- Shows the type name on top of a small servo for model cars.
- Sits on a level plastic face 8.9 mm long and 10.6 mm wide, with rounded edges that fall away on all sides. Datum: the middle of that face.
- The face is glass-filled PBT, clean from the mould.
- Meets dust, fingers and the odd wipe with a cloth; carries no load.
- It goes on by hand, once the case is closed.
- 100,000 needed a year.

A film label needs no heat or ink on the finished servo, so it can go on once the case is closed. Self-adhesive polyester resists wiping and does not stretch when it is peeled from its strip.

It measures 8.0 x 10.0 mm, which leaves about 0.3 mm of flat face across and 0.45 mm along. A label cut to the full face would reach the rounded edges after a small placing error and start to lift there.

The corners have 0.5 mm radii, since sharp ones peel first. The film is 0.2 mm thick, stiff enough to place by hand. A steel-rule die cuts this plain outline in one stroke.

The model, in build123d:

```python
"""Label."""

from build123d import *

label_l = 8.0
label_w = 10.0
label_t = 0.2
label_r = 0.5

with BuildPart() as label:
    with BuildSketch():
        RectangleRounded(label_l, label_w, label_r)
    extrude(amount=label_t)

result = label.part
```
